A back pad on a wearable frame needs something to spread the push of its strut.

Datum: the pad's centre. Inside the sewn cover the room is 72 mm wide and 116 mm high, with its edges rounded by 4 mm on the strut's side. An 8 mm foam fills the wearer's side. The strut is an 18 mm tube that runs up the pad, 27 mm to one side of the centre, and presses with about 70 N.

Two 20 mm webbing straps tie the pad to the strut, 35 mm above and 33 mm below the centre. They are stitched through the cover and through this part by machine. The wearer sweats and the pad gets wet. We make 1,600 pads a year.

A round tube on soft foam would be felt as a ridge, so a thin, stiff sheet goes between them. It also has to take a sewing needle, which rules out metal. Polypropylene sheet 1.5 mm thick can be stitched, stays springy and does not take up sweat.

The cover's rounded edge leaves a flat 64 × 108 mm on the strut's side. The sheet fills exactly that, with 9 mm corners, so its edge does not press into the rounded cloth. The strut's centre line, 27 mm off the middle, falls only 5 mm inside the edge. Spread over the whole sheet, 70 N would be about 10 kPa, but a push so near the edge tips the sheet, and the ties do not stop that. Even if it stays flat, it then bears on a strip only 3 × 5 = 15 mm wide, at about 43 kPa on average and 86 kPa at the edge.

So the sheet does not spread the push, and no other size of sheet would: one that filled the whole 72 mm of room would still bear on only 3 × 9 = 27 mm. For all of this sheet to bear, the strut must run within a sixth of its width from the middle (64 / 6 = 10.7 mm). The pad cannot move the 17 mm toward the strut that this takes, because the arm's cuff passes the pad's outer edge with less than 1 mm to spare when the arm swings back.

That leaves a choice for the lead engineer before the pad is made. Either the strut moves 17 mm toward the pad's middle, with the ties shortened to match and the links to the arm reaching 17 mm further. It then runs 10 mm off the middle, with about 20 kPa at the edge nearer the strut if the sheet stays flat. Or a stiff bracket on the strut backs the sheet across its width and keeps it from tipping, and the strut must then carry a twist of 70 N × 27 mm = 1.9 N m. The sheet itself keeps its size either way.

There are no holes, because the stitches make their own. That leaves a plain flat outline, cut in one stroke with a steel-rule die.

The part in OpenSCAD (millimetres):

```openscad
// Pad stiffener.

$fn = 96;

PAD_W = 82;
PAD_H = 126;
PAD_R = 18;
PAD_RIM = 4;
PAD_EDGE_R = 5;
PAD_STIFFENER = 1.5;

module rounded(width, height, radius, thickness) {
    linear_extrude(thickness)
        offset(r = radius)
            square([width - 2 * radius, height - 2 * radius], center = true);
}

module pad_filling(thickness, inset) {
    rounded(PAD_W - 2 * inset, PAD_H - 2 * inset, PAD_R - inset, thickness);
}

module pad_stiffener() {
    pad_filling(PAD_STIFFENER, PAD_RIM + PAD_EDGE_R);
}

pad_stiffener();
```
